A narrow wiring chamber in a flameproof hull needs a removable cover that holds 12 bar in a water test and keeps a flame joint of at least 25 mm, for gas group IIB. It comes down on a flange of 142 × 460 mm between two upright walls 142 mm apart; measured from the flange's middle, the opening is 74 × 392 mm with 10 mm corners, the middle of the seal groove, 4 mm wide, runs 42 mm and 201 mm out, and 26 M8 threads lie on a 118 × 436 mm rectangle, four along each short side and eleven along each long one. It is opened for service outdoors, and 60 are made a year.

The walls on both sides decide the outline. At 140 × 460 mm the lid has 1 mm of air to each wall, and 26 mm of joint is left outside the seal groove there while it lies centred. Its 9 mm holes let it shift 0.5 mm on the M8 screws, which still leaves 25.5 mm of joint on one side and 0.5 mm of air on the other. A lid 138 mm wide would have 2 mm of air to each wall, but its joint would fall to 24.5 mm when it shifts, 0.5 mm short.

I cut it by laser from 10 mm S355 and mill 2 mm off the underside of the rim. That gives a flat flame joint 8 mm thick. The middle, 72 × 390 mm, keeps its full thickness and enters the opening with 1 mm of play, so the lid finds its place.

Across the 118 mm between the screw rows, 12 bar on the 84 mm inside the seal bends each millimetre of length with 1,915 N mm. That is 115 MPa in the middle, and about 107 MPa where the rim begins, well under 355. Ribs are not needed.

The 26 screw holes are 9 mm. The top edge is chamfered 0.5 mm for the hands that lift it, and the joint's edge stays square to keep its width.

The model, in FreeCAD:

```python
"""Bay lid."""

import FreeCAD as App
import Part
from FreeCAD import Vector

HULL_HALF = 230
EDGE_BREAK = 0.5  # on the lid's top edge
BAY_FROM, BAY_TO = -80, 62
BAY_TOP = 336
FLANGE_W = 34
FLANGE_R = 10
LID_T = 8
BAY_LID_GAP = 1  # air to each wall; the joint keeps 25.5 when the lid shifts 0.5 on its screws
LID_EDGE = 12
LID_ACROSS = 11
LID_R = 2
LID_STEP, LID_PLAY = 2, 1  # inside its machined rim a lid is that much thicker, and enters the flange
BAY = (BAY_FROM, BAY_TO, BAY_TOP, 4)


def lid_screws(chamber):
    """Screw places round a lid, from its middle."""
    start, end, _, count = chamber
    a, b = (end - start) / 2 - LID_EDGE, HULL_HALF - LID_EDGE
    return [
        (a * (2 * i / (count - 1) - 1), b * (2 * j / (LID_ACROSS - 1) - 1))
        for i in range(count) for j in range(LID_ACROSS) if i in (0, count - 1) or j in (0, LID_ACROSS - 1)
    ]


def lid_middle(chamber):
    """Length, width and corner radius of what lies inside a lid's machined rim."""
    return chamber[1] - chamber[0] - 2 * (FLANGE_W + LID_PLAY), 2 * (HULL_HALF - FLANGE_W - LID_PLAY), FLANGE_R


def lid_outline(chamber):
    return chamber[1] - chamber[0] - 2 * BAY_LID_GAP, 2 * HULL_HALF, LID_R


def rounded_plate(length, width, radius, z, thickness):
    """Plate centred on the Z axis, with rounded upright edges."""
    box = Part.makeBox(length, width, thickness, Vector(-length / 2, -width / 2, z))
    upright = [e for e in box.Edges if e.BoundBox.ZLength > thickness / 2]
    return box.makeFillet(radius, upright)


chamber = BAY

plate = rounded_plate(*lid_outline(chamber), 0, LID_T)
top_edges = [e for e in plate.Edges if abs(e.CenterOfMass.z - LID_T) < 1e-4]
plate = plate.makeChamfer(EDGE_BREAK, top_edges)

# the flame joint lies round the middle; its edge stays square so that it keeps its whole width
middle = rounded_plate(*lid_middle(chamber), -LID_STEP, LID_STEP)
plate = plate.fuse(middle).removeSplitter()

holes = [
    Part.makeCylinder(9 / 2, LID_T + 2, Vector(x, y, -1))
    for x, y in lid_screws(chamber)
]
result = plate.cut(holes)
Part.show(result)
```
